When the power fails, a magnet pulls this piece onto two steel pole rings with 390 N, and friction holds the motor's shaft. It must carry 0.27 mWb from one ring to the other.

Datum: the friction plane, z = 0, z rearward. The rings touch from radius 7.5 to 10.2 and from 17.6 to 19; between them is free space 1.6 deep. Three leaf springs lie on the piece's back, each held by a 2 mm rivet at radius 13.6, at −30°, 90° and 210°. The leaves' other rivets, at 30°, 150° and 270° on the same radius, belong to a hub. Their 3.5 heads reach up to 1.2 into your piece. To open, it moves back 0.2 and stops on a hub nose of 16 outside diameter. A 12 mm shim on the shaft lies within its bore. Dry, up to 115 °C. We build 5,000 brakes a year.

Flux and friction both ask for plain steel, so this is a DC01 ring, blanked from strip, with its holes drilled in a jig. It is zinc-plated, and the friction face is ground last and stays bare.

The outside is 38, level with the outer pole's edge. The bore is 13: it clears the 12 mm shim and still leaves a ring 1.5 wide to land on the hub's nose.

All the rivets lie at radius 13.6, between the poles, so no hole eats into a friction face and the heads in front have free space. Three holes of 2.1 hold the leaves. Three of 4.2 let the hub's rivet heads dip in, which keeps the brake short.

The flux sets the thickness. At 2.9 the tightest section joins the three large holes round the inner pole ring: from each hole's centre 9.0 straight to the ring's edge, 6.6 along it and 9.0 out to the next. That leaves 3 x (9.0 + 6.6 + 9.0 − 4.2) x 2.9 = 178 mm², where 0.27 mWb makes 1.52 T, short of saturation. Just outside the inner pole ring there is a little more, π x 20.4 x 2.9 = 186 mm².

The part in build123d (millimetres):

```python
"""Brake armature."""

from math import cos, radians, sin
from build123d import *

BRAKE_D = 38
ARMATURE_T = 2.9
ARMATURE_BORE_D = 13
LEAVES = 3
RIVET_R = 13.6
RIVET_HOLE_D = 2.1
RIVET_ROOM_D = 4.2


def polar(radius, angle):
    return radius * cos(radians(angle)), radius * sin(radians(angle))


LEAF_ANGLES = [k * 360 / LEAVES for k in range(LEAVES)]
ARMATURE_RIVETS = [polar(RIVET_R, a - 90 / LEAVES) for a in LEAF_ANGLES]
HUB_RIVETS = [polar(RIVET_R, a + 90 / LEAVES) for a in LEAF_ANGLES]

with BuildPart() as armature:
    with BuildSketch():
        Circle(BRAKE_D / 2)
        Circle(ARMATURE_BORE_D / 2, mode=Mode.SUBTRACT)
        with Locations(ARMATURE_RIVETS):
            Circle(RIVET_HOLE_D / 2, mode=Mode.SUBTRACT)
        with Locations(HUB_RIVETS):
            Circle(RIVET_ROOM_D / 2, mode=Mode.SUBTRACT)
    extrude(amount=ARMATURE_T)

result = armature.part
```
